This gear turns a toy car's steering horn, works the position sensor and limits the travel. Datum: its axis, at the floor of its lower bearing; Z up, mm.

- Bearings: 3.0 bore, Z 0 to 2.2; 6.0 bore in a sleeve 7.6 outside, Z 7.7 to 9.9.
- Driver: nylon pinion, 9 teeth, module 0.4, 25°, shifted out 0.25 module, 7.2 away, Z 4.2 to 8.4. Its wheel, 10.6 across, lies at Z 2.5 to 4.2.
- Horn: 5.9 spline, 45 serrations, Z 10 to 14.1; screw hole 2.5 wide, 6 deep.
- Sensor shaft: 1.3 thick, flatted to 1.0 from Z 2.5, ending at Z 6.5. At centre the flat faces away from the pinion.
- Stops: two posts from radius 3 outward, Z up to 4.2, with braces up to Z 2.2. The posts' stop faces run parallel to the radii 80° either side of the pinion, 1 mm to the pinion's side of them. Travel must end 100° either side of centre.

The chamber's radius is 5.9. Stall torque is 0.19 N·m, greased. Quantity: 200,000 a year.

A 7.2 mm centre distance at module 0.4 makes 36 teeth in all, so this gear has 27. It is 11.4 mm over the tips and just clears the chamber. At stall the teeth carry 0.19 / 0.0054 = 35 N, so I give them 3.9 mm of face.

The upper bearing's sleeve would cost some of that face. A groove in the gear's top lets the sleeve in and leaves the toothed rim whole. Both journals are 0.06 mm under their bores.

The stop lug hangs below the teeth, opposite the pinion, down to Z 2.6, so it passes over the braces and meets the posts. It is 2 mm wide and reaches 5.2 mm out. It meets the posts at a mean radius of 4.1 mm, where it bears about 46 N.

Acetal slides well in plain bearings and against a nylon pinion. Moulding forms spline, teeth and sensor socket in one piece. The gate sits on the lug's end, away from the teeth that mesh.

The part in build123d (millimetres):

```python
"""Output gear. Origin on the underside of the teeth, 4.5 above the brief's datum; the pinion is toward +X.

Constants ending in _Z are heights in the whole servo, where the brief's datum is at 20.
"""

import math
from build123d import *

DRAFT = 0.6
INSIDE_R = 0.3
CLEAR = 0.2  # between a gear and what stands beside it
FIT, LEAD_IN = 0.1, 0.3  # play a side at moulded lips and pockets, and the chamfer that leads into them
SEAT_PLAY, CRUSH = 0.06, 0.04  # a side: a seat's wall stands off the bought part, and its lands are crushed by it
MESH_4 = (0.4, 9, 27)
PRESSURE_ANGLE, SHIFT, TOPPING = 25, 0.25, 0.05  # in modules: pinions shifted out and wheels in, and what comes off the pinions' tips
BACKLASH, LAST_BACKLASH = 0.05, 0.03  # off the wheels
END_FLOAT, WHEEL_GAP = 0.2, 0.3
SECOND_Z = 20.5
SECOND_FACE = 1.7
THIRD_FACE = 1.7
OUTPUT_FACE = 3.9
THIRD_Z = SECOND_Z + SECOND_FACE + WHEEL_GAP
OUTPUT_Z = THIRD_Z + THIRD_FACE + WHEEL_GAP
SPLINE_D, SPLINE_TEETH, SPLINE_DEPTH, SPLINE_Z, SPLINE_TOP_Z = 5.9, 45, 0.2, 30, 34.1
HORN_HOLE_D, HORN_HOLE_DEPTH = 2.5, 6
UPPER_BORE, SLEEVE_D, SLEEVE_Z = 6, 7.6, 27.7
LOWER_BORE, HUB_Z, BOSS_TOP_Z, JOURNAL_PLAY = 3, 20, 22.2, 0.06
HUB_D, RIM_D, RIM_DEPTH, KEY_Z, SOCKET_TOP_Z = 3.4, 7.2, 1.6, 22.8, 26.8
LUG_W, LUG_R, LUG_Z, LUG_GATE_W, LUG_GATE_H, LUG_GATE_STUB = 2, 5.2, 22.6, 1, 0.6, 0.35
POT_SHAFT_D = 1.3
POT_FLAT = 1
KEY_RIB_R = 0.2
UP = (Align.CENTER, Align.CENTER, Align.MIN)
DOWN = (Align.CENTER, Align.CENTER, Align.MAX)


def level(z):
    return Plane.XY.offset(z)


def lean(height):
    """How far a drafted wall moves in over a height."""
    return height * math.tan(math.radians(DRAFT))


def polar(radius, degrees):
    return radius * math.cos(math.radians(degrees)), radius * math.sin(math.radians(degrees))


def tip_radius(module, teeth, shift):
    return module * (teeth / 2 + 1 + shift - (TOPPING if shift > 0 else 0))


def gear_outline(module, teeth, shift, thinning, z, first=0):
    """Involute spur teeth at height z, the first of them so many pitches from +X."""
    angle = math.radians(PRESSURE_ANGLE)
    pitch_r = module * teeth / 2
    base_r, root_r, tip_r = pitch_r * math.cos(angle), pitch_r - module * (1.25 - shift), tip_radius(module, teeth, shift)
    thickness = module * (math.pi / 2 + 2 * shift * math.tan(angle)) - thinning

    def roll(radius):
        return math.acos(min(base_r / radius, 1))

    def half_width(radius):
        return math.degrees(thickness / (2 * pitch_r) + math.tan(angle) - angle - math.tan(roll(radius)) + roll(radius))

    # Below the foot the gap is a full round, tangent to both flanks, so that the root has no notch
    foot_r = pitch_r
    for _ in range(20):
        gap = math.pi / teeth - math.radians(half_width(foot_r))
        half_gap, slant = foot_r * math.sin(gap), gap + roll(foot_r)
        foot_r = math.hypot(half_gap, root_r + half_gap * (1 - math.sin(slant)) / math.cos(slant))
    start_r = max(base_r, foot_r)
    flank = [start_r + (tip_r - start_r) * part for part in (0, 0.15, 0.4, 0.7, 1)]
    step, foot, land = 360 / teeth, half_width(foot_r), half_width(tip_r)
    with BuildSketch(level(z)) as outline:
        with BuildLine():
            for at in ((first + k) * step for k in range(teeth)):
                for side in (-1, 1):
                    Spline([polar(r, at + side * half_width(r)) for r in flank])
                    if foot_r < base_r:
                        Line(polar(foot_r, at + side * foot), polar(base_r, at + side * foot))
                Line(polar(tip_r, at - land), polar(tip_r, at + land))
                ThreePointArc(polar(foot_r, at + foot), polar(root_r, at + step / 2), polar(foot_r, at + step - foot))
        make_face()
    return outline.sketch


def wheel_outline(mesh, backlash=BACKLASH):
    return gear_outline(mesh[0], mesh[2], -SHIFT, backlash, 0)


def key_outline(z, play=0):
    """The potentiometer shaft's D section, its flat toward -X. With play, its socket: two ribs on the flat and two lands in a V opposite take the play up."""
    flat_x = POT_SHAFT_D / 2 - POT_FLAT
    with BuildSketch(level(z)) as outline:
        Circle(POT_SHAFT_D / 2 + play)
        with Locations((flat_x - play, 0)):
            Rectangle(POT_SHAFT_D, 2 * POT_SHAFT_D, align=(Align.MAX, Align.CENTER), mode=Mode.SUBTRACT)
        if play:
            with Locations([(flat_x + CRUSH - KEY_RIB_R, way * POT_SHAFT_D / 4) for way in (-1, 1)]):
                Circle(KEY_RIB_R, mode=Mode.SUBTRACT)
            with PolarLocations(POT_SHAFT_D / 2 - CRUSH, 2, start_angle=-45, angular_range=180):
                Rectangle(POT_SHAFT_D, POT_SHAFT_D, align=(Align.MIN, Align.CENTER), mode=Mode.SUBTRACT)
    return outline.sketch


def led_in_hole(diameter, depth, lead_in=LEAD_IN):
    """A cutter for a hole that runs down from its origin, with a chamfered mouth."""
    with BuildPart() as cutter:
        Cylinder(diameter / 2, depth, align=DOWN)
        Cone(diameter / 2, diameter / 2 + lead_in / 2, lead_in, align=DOWN)
    return cutter.part


def from_below(x, y, z):
    return Location((x, y, z), (180, 0, 0))


groove_z, journal_top = SLEEVE_Z - END_FLOAT - OUTPUT_Z, BOSS_TOP_Z + WHEEL_GAP - OUTPUT_Z
spline_from, spline_to, hub_from = SPLINE_Z - OUTPUT_Z, SPLINE_TOP_Z - OUTPUT_Z, HUB_Z - OUTPUT_Z
step, tip_r = 360 / SPLINE_TEETH, SPLINE_D / 2
with BuildPart() as gear:
    with BuildSketch(level(spline_from)):
        tooth = ((tip_r - SPLINE_DEPTH, -0.42), (tip_r, -0.12), (tip_r, 0.12), (tip_r - SPLINE_DEPTH, 0.42))
        Polygon([polar(r, (k + part) * step) for k in range(SPLINE_TEETH) for r, part in tooth], align=None)
    extrude(amount=spline_to - spline_from)
    with BuildSketch(Plane.XZ):
        Polygon((tip_r - LEAD_IN, spline_to), (tip_r + LEAD_IN, spline_to - LEAD_IN), (tip_r + LEAD_IN, spline_to), align=None)
    revolve(axis=Axis.Z, mode=Mode.SUBTRACT)
    # Teeth, cored from below and grooved from above for the cover's sleeve
    extrude(wheel_outline(MESH_4, LAST_BACKLASH), OUTPUT_FACE)
    Cylinder(RIM_D / 2, RIM_DEPTH, align=UP, mode=Mode.SUBTRACT)
    with Locations((0, 0, groove_z)):
        Cylinder(SLEEVE_D / 2 + CLEAR, OUTPUT_FACE - groove_z, align=UP, mode=Mode.SUBTRACT)
        Cylinder((UPPER_BORE - JOURNAL_PLAY) / 2, spline_from - groove_z, align=UP)
    # Hub, whose lower end is the second journal and stands on the floor of its bore
    with Locations((0, 0, RIM_DEPTH)):
        Cone(HUB_D / 2 - lean(RIM_DEPTH - journal_top), HUB_D / 2, RIM_DEPTH - journal_top, align=DOWN)
    fillet(gear.edges().filter_by_position(Axis.Z, RIM_DEPTH - FIT, RIM_DEPTH + FIT).filter_by(GeomType.CIRCLE), INSIDE_R)
    with Locations((0, 0, hub_from)):
        Cylinder((LOWER_BORE - JOURNAL_PLAY) / 2, journal_top - hub_from, align=UP)
    chamfer(gear.faces().sort_by(Axis.Z)[0].edges(), LEAD_IN / 2)
    # Stop lug, on the side that never meshes; the gate's stub on its end stays inside the teeth's circle
    with BuildSketch():
        Rectangle(LUG_R, LUG_W, align=(Align.MAX, Align.CENTER))
    extrude(amount=LUG_Z - OUTPUT_Z, taper=DRAFT)
    Box(RIM_D / 2 + FIT, LUG_W, RIM_DEPTH, align=(Align.MAX, Align.CENTER, Align.MIN))
    Box(LUG_R + LUG_GATE_STUB, LUG_GATE_W, LUG_GATE_H, align=(Align.MAX, Align.CENTER, Align.MAX))
    # Socket for the potentiometer's flatted shaft, which only has to turn the wiper
    extrude(key_outline(KEY_Z - OUTPUT_Z, SEAT_PLAY), SOCKET_TOP_Z - KEY_Z, mode=Mode.SUBTRACT)
    with Locations(from_below(0, 0, hub_from)):
        add(led_in_hole(POT_SHAFT_D + 2 * SEAT_PLAY, KEY_Z - HUB_Z), mode=Mode.SUBTRACT)
    with Locations((0, 0, KEY_Z - OUTPUT_Z)):
        Cone(POT_SHAFT_D / 2 + SEAT_PLAY, FIT, 2 * LEAD_IN, align=UP, mode=Mode.SUBTRACT)
    with Locations((0, 0, spline_to)):
        Cone(HORN_HOLE_D / 2 - 2 * lean(HORN_HOLE_DEPTH), HORN_HOLE_D / 2, HORN_HOLE_DEPTH, align=DOWN, mode=Mode.SUBTRACT)

result = gear.part
```
